A robot's rotation drive hangs on one fixed shaft, and this part joins the two. Heights run from the shaft's shoulder, x and y from its axis.

- Shaft: 59.97 mm across for 14.5 mm beyond a 62 mm shoulder. The drive must be set at any angle round it, then hold 12 N m if its motor stalls.
- A capstan turns at (-73, 0) in a flanged bearing: 12.7 mm outside, flange 13.9 × 1.14 mm. It pulls sideways with up to 250 N.
- Two frame bars, 28.6 × 9.5 mm, stand at height 14, centred at (-77.7, ±25.25). Each has an M4 hole 7 mm outward and a 3 mm dowel 7 mm inward of its centre.
- A motor bracket bears from below at height 4.5, with M4 screws at (-60.5, -7) and (-85.5, -7).
- A 5 mm stop pin stands at 46 mm radius, 260 degrees. A switch plate is held by two M3 screws at 37.5 mm radius, 10 and 45 degrees.
- A lead tie needs one M3 hole below, at (-23, 37).
- Yearly need: 300.

The drive must be turned to any angle and then stay put, which suits a split clamp. One M4 screw lies tangentially, 42.5 mm from the axis, across a 2 mm slit. With about 2 kN in it, the 60 mm bore holds roughly 2π × 0.15 × 2000 × 0.030 = 57 N m, against 12 at stall.

The plate is milled from 6061. Around the shaft it is 14 mm deep for a long grip; the arm that carries capstan and bars is 9.5 mm thick, which leaves the bracket its seat at height 4.5. The screw's head sinks into an ear beside the slit, and its thread lies on the far side.

The capstan bearing is a light press in a 12.69 mm seat, with its flange recessed into the upper face. The bars' M4 screws are counterbored from below. Their dowel holes are 3.02 mm, so the dowels stay pressed in the bars and the frame comes apart.

The part in build123d (millimetres):

```python
"""Support plate."""

from math import cos, radians, sin, tan
from build123d import *

def polar(r, angle, about=(0, 0)):
    return (about[0] + r * cos(radians(angle)), about[1] + r * sin(radians(angle)))


TURN = (-205, 95)
PITCH = {2.5: 0.45, 3: 0.5, 4: 0.7, 5: 0.8}
CLEAR = {2.5: 2.9, 3: 3.4, 4: 4.5, 5: 5.5}
COUNTERBORE = {3: (6, 3.2), 4: (7.5, 4.2)}
TIGHT = 0.02
END_PLAY = 0.25
DOWEL_D, DOWEL_L = 3, 10
DOWEL_FREE = DOWEL_D + TIGHT
DOWEL_DEPTH = DOWEL_L / 2 + 1
LEAD_IN = 0.3
CORNER = 3.5  # inside corners of milled outlines
CAPSTAN_BEARING = (6.35, 12.7, 4.76, 8.3, 10.9)  # FR188
PIVOT_BEARING = (6.35, 15.875, 4.98, 9.3, 13)  # FR4
LIPS = {CAPSTAN_BEARING: (13.9, 1.14, 15), PIVOT_BEARING: (17.5, 1.07, 18.5)}  # flanges: across, thick, their recess
SEAT_PRESS = 0.01
FLOATING_SEAT_D = CAPSTAN_BEARING[1] + 0.02  # the outer ring slides in it
CLAMP_SEAT_D = 60
SUPPORT_Z = 82
PLATE_Z = 86.5
BAR_Z = 96
FRAME_FACE, FRAME_W, BAR_T, BAR_W = -92, 60, 9.5, 28.6
CAPSTAN_AT = (-73, 0)
BAR_CENTRES = [(FRAME_FACE + BAR_W / 2, side * (FRAME_W - BAR_T) / 2) for side in (1, -1)]
BAR_PITCH = 7  # a screw on one side of the bar's middle, a dowel on the other
RING_R, EAR = 54.5, (-33, 51.5)  # the clamp ear's face and its top
CLAMP_Y, CLAMP_SEAT_X, SLIT_W = 42.5, -26, 2
LEAD_TIE_AT = (-23, 37)
FOOT_SCREWS = [(CAPSTAN_AT[0] + side * 12.5, -7) for side in (1, -1)]
STOP_D = 5
STOP_R = 46
DRUM_STOP_ANGLES = (112.5, 157.5)
FIXED_STOP_ANGLE = (sum(DRUM_STOP_ANGLES) + sum(TURN)) / 2 + 180  # met a degree past each end of the range
STOP_TIGHT = STOP_D - TIGHT
SWITCH_PLATE_SCREWS = [polar(37.5, a) for a in (10, 45)]
HEAD = (Align.CENTER, Align.CENTER, Align.MAX)


def at(z, point=(0, 0), turn=0):
    return Pos(*point, z) * Rot(0, 0, turn)


def on(z, points=((0, 0),)):
    """Places on a face that looks up."""
    return [Pos(*p, z) for p in points]


def under(z, points=((0, 0),)):
    """Places on a face that looks down."""
    return [Pos(*p, z) * Rot(180, 0, 0) for p in points]


def drill(places, d, depth):
    with Locations(*places):
        Cylinder(d / 2, depth, align=HEAD, mode=Mode.SUBTRACT)


def tap(places, d, depth, through=False):
    drill(places, d, depth)
    if not through:
        drill(places, round(d - PITCH[d], 2), depth + 3 * PITCH[d])


def counterbore(places, d, depth):
    drill(places, CLEAR[d], depth)
    drill(places, *COUNTERBORE[d])


def bore(places, d, depth):
    drill(places, d, depth)
    with Locations(*places):
        Cone(d / 2, d / 2 + LEAD_IN, LEAD_IN, align=HEAD, mode=Mode.SUBTRACT)


def bearing_seat(places, depth, sizes=PIVOT_BEARING, floating=False):
    """A light press, up to the flange; a floating bearing slides in, and has the end play under its flange."""
    _, lip_t, recess_d = LIPS[sizes]
    d, play = (FLOATING_SEAT_D, END_PLAY) if floating else (sizes[1] - SEAT_PRESS, 0)
    drill(places, recess_d + 2 * play, lip_t + play)
    bore([p * at(-lip_t - play) for p in places], d, depth - lip_t - play)


def outline(*corners):
    """A face through corners (x, y) or (x, y, radius)."""
    points = [Vector(*c[:2]) for c in corners]
    ends = []
    for k, c in enumerate(corners):
        p = points[k]
        a, b = (points[k - 1] - p).normalized(), (points[(k + 1) % len(points)] - p).normalized()
        r, half = c[2] if len(c) > 2 else 0, radians(a.get_angle(b)) / 2
        ends.append((p + a * (r / tan(half)), p + (a + b).normalized() * (r / sin(half) - r), p + b * (r / tan(half)), r))
    with BuildSketch() as face:
        with BuildLine():
            for k, (first, middle, last, r) in enumerate(ends):
                Line(ends[k - 1][2], first)
                if r:
                    ThreePointArc(first, middle, last)
        make_face()
    return face.sketch


def hollow_corners(sketch):
    """The corners of a face that a cutter would leave round."""
    face = sketch.face()
    return [v for v in face.outer_wire().vertices() if sum(face.is_inside(Vector(*polar(0.05, a, (v.X, v.Y)))) for a in range(5, 360, 20)) > 10]


BAR_SCREWS = [(x - BAR_PITCH, y) for x, y in BAR_CENTRES]
BAR_DOWELS = [(x + BAR_PITCH, y) for x, y in BAR_CENTRES]
FIXED_STOP = polar(STOP_R, FIXED_STOP_ANGLE)
slit = True

top, middle = BAR_Z - SUPPORT_Z, (PLATE_Z + BAR_Z) / 2 - SUPPORT_Z
step = PLATE_Z - SUPPORT_Z
with BuildPart() as part:
    with BuildSketch(Plane.XY.offset(step)) as plate:
        Circle(RING_R)
        Rectangle(-FRAME_FACE, FRAME_W, align=(Align.MAX, Align.CENTER))
        add(outline((EAR[0], 0), (0, 0), (0, EAR[1]), (*EAR, 1)))
        with Locations((EAR[0], FRAME_W / 2)):
            Rectangle(RING_R, RING_R, align=(Align.MAX, Align.MIN), mode=Mode.SUBTRACT)
        fillet(hollow_corners(plate.sketch_local), CORNER)
    extrude(amount=top - step)
    with BuildSketch():
        Circle(RING_R - 1.5)
        with Locations((EAR[0] + 1, FRAME_W / 2 - 1)):
            add(outline((0, 0, CORNER), (0, RING_R), (-RING_R, RING_R), (-RING_R, 0)), mode=Mode.SUBTRACT)
    extrude(amount=step)
    bore(under(0), CLAMP_SEAT_D, top)
    if slit:
        Box(SLIT_W, 2 * RING_R, top, align=(Align.CENTER, Align.MIN, Align.MIN), mode=Mode.SUBTRACT)
    bearing_seat(on(top, [CAPSTAN_AT]), top, CAPSTAN_BEARING)
    counterbore(under(step, BAR_SCREWS), 4, top)
    drill(on(top, BAR_DOWELS), DOWEL_FREE, DOWEL_DEPTH)
    tap(on(top, FOOT_SCREWS), 4, top, through=True)
    tap(on(top, SWITCH_PLATE_SCREWS), 3, 8)
    drill(on(top, [FIXED_STOP]), STOP_TIGHT, top)
    tap(under(0, [LEAD_TIE_AT]), 3, 8.5)
    clamp = [Pos(EAR[0], CLAMP_Y, middle) * Rot(0, -90, 0)]
    drill(clamp, COUNTERBORE[4][0], CLAMP_SEAT_X - EAR[0])
    drill(clamp, CLEAR[4], -EAR[0])
    tap(clamp, 4, 11 - EAR[0])

result = part.part
```
